This part carries the rocking lever that knocks finished nails out of the punch's path, in front of the dies. Datum: x along the wire from the lever's mid-plane, y across from the wire, z up from it.

- Lever: 29.8 mm wide. It turns on a 12 × 30 shoulder screw with an M10 thread 16 long. The axis is at y -180, z 53.5, and the shoulder starts at x -15.
- Spring: 22 mm outside, with its lower end at z -33, round an upright 12 × 70 pin at x 0, y -130. This part has to hold that pin.
- Bed: flat deck at z -48, with M8 threads at x -25, y -150 and -112.
- Free floor: x -35 to 22, y -194 to -80.

At full lift the spring pushes the lever up with 800 N and the cam with 470 N, on either side of the pivot. The pivot is thus pulled up with 1.27 kN, 763 times a minute. Oil drips on everything. 120 a year.

One upright on one side is enough here, and the lever can be slipped on from the open side. I mill post and foot in one piece from C45 bar, then blacken it.

The upright is 19 mm thick and 24 wide, with its face at x -15, where the screw's shoulder starts. Its M10 thread runs right through, so the 16 mm of screw thread finds full hold. The lever's pull acts 24.5 mm beside the upright's middle and bends it with 1,270 × 24.5 / (24 × 19² / 6) = 22 N/mm², which C45 carries for good.

The foot is 50 × 92 mm and 15 thick, so that its top lies at z -33 and is itself the spring's seat. A 12 mm bore holds the spring's pin by a press fit. The two 9 mm screw holes lie at x -25, beside the lever, and can be reached from above.

CAD program (build123d, mm):

```python
"""Ejector post."""

from build123d import *

END_PLAY = 0.2
CLEAR = {3: 3.4, 4: 4.5, 5: 5.5, 6: 6.6, 8: 9, 10: 11, 12: 13.5, 16: 17.5}
DECK = -48
LEVER_X = -292
LEVER_W = 29.8
CAM_ROLLER_D = 35
EJECT_BASE = 36
EJECT_PIVOT_Y = -180
EJECT_SPRING_Y = -130
POST_FOOT, POST_SCREWS = -33, [(-317, -150), (-317, -112)]
X, Y, Z = Vector(1, 0, 0), Vector(0, 1, 0), Vector(0, 0, 1)
ADD = Mode.ADD
CUT = Mode.SUBTRACT


def both(half, middle=0):
    return middle - half, middle + half


def oblong(us, vs, r=0):
    return [(us[0], vs[0], r), (us[1], vs[0], r), (us[1], vs[1], r), (us[0], vs[1], r)]


EJECT_Z = EJECT_BASE + CAM_ROLLER_D / 2


def across(axis, at):
    return Plane.YZ.offset(at) if axis == X else Plane.XZ.offset(-at) if axis == Y else Plane.XY.offset(at)


def outline(corners, plane=Plane.XY):
    """A polygon; a third number rounds its corner."""
    with BuildSketch(plane) as sketch:
        Polygon(*[c[:2] for c in corners], align=None)
        for u, v, r in (c for c in corners if len(c) > 2 and c[2]):
            fillet(sketch.vertices().sort_by_distance((u, v, 0))[0], r)
    return sketch.sketch


def prism(axis, corners, span, mode=ADD):
    extrude(outline(corners, across(axis, min(span))), abs(span[1] - span[0]), dir=axis, mode=mode)


def slab(axis, us, vs, span, mode=ADD, r=0):
    prism(axis, oblong(us, vs, r), span, mode)


def rounds(axis, d, span, places=((0, 0),), mode=ADD):
    with BuildSketch(across(axis, min(span))) as sketch:
        with Locations(*places):
            Circle(d / 2)
    extrude(sketch.sketch, abs(span[1] - span[0]), dir=axis, mode=mode)


def bores(axis, d, span, places=((0, 0),)):
    rounds(axis, d, span, places, CUT)


face, (outer, inner) = -(LEVER_W + END_PLAY) / 2, both(12, EJECT_PIVOT_Y)
with BuildPart() as post:
    prism(X, [(outer, DECK), (-100, DECK), (-100, POST_FOOT, 3), (inner, POST_FOOT, 10), (inner, EJECT_Z + 13, 6), (outer, EJECT_Z + 13, 6)], (-34, 16))
    slab(Z, (face, 16), (outer, -100), (POST_FOOT, EJECT_Z + 13), CUT)
    bores(X, 10, (-34, face), [(EJECT_PIVOT_Y, EJECT_Z)])
    bores(Z, CLEAR[8], (DECK, POST_FOOT), [(x - LEVER_X, y) for x, y in POST_SCREWS])
    bores(Z, 12, (DECK, POST_FOOT), [(0, EJECT_SPRING_Y)])

result = post.part
```
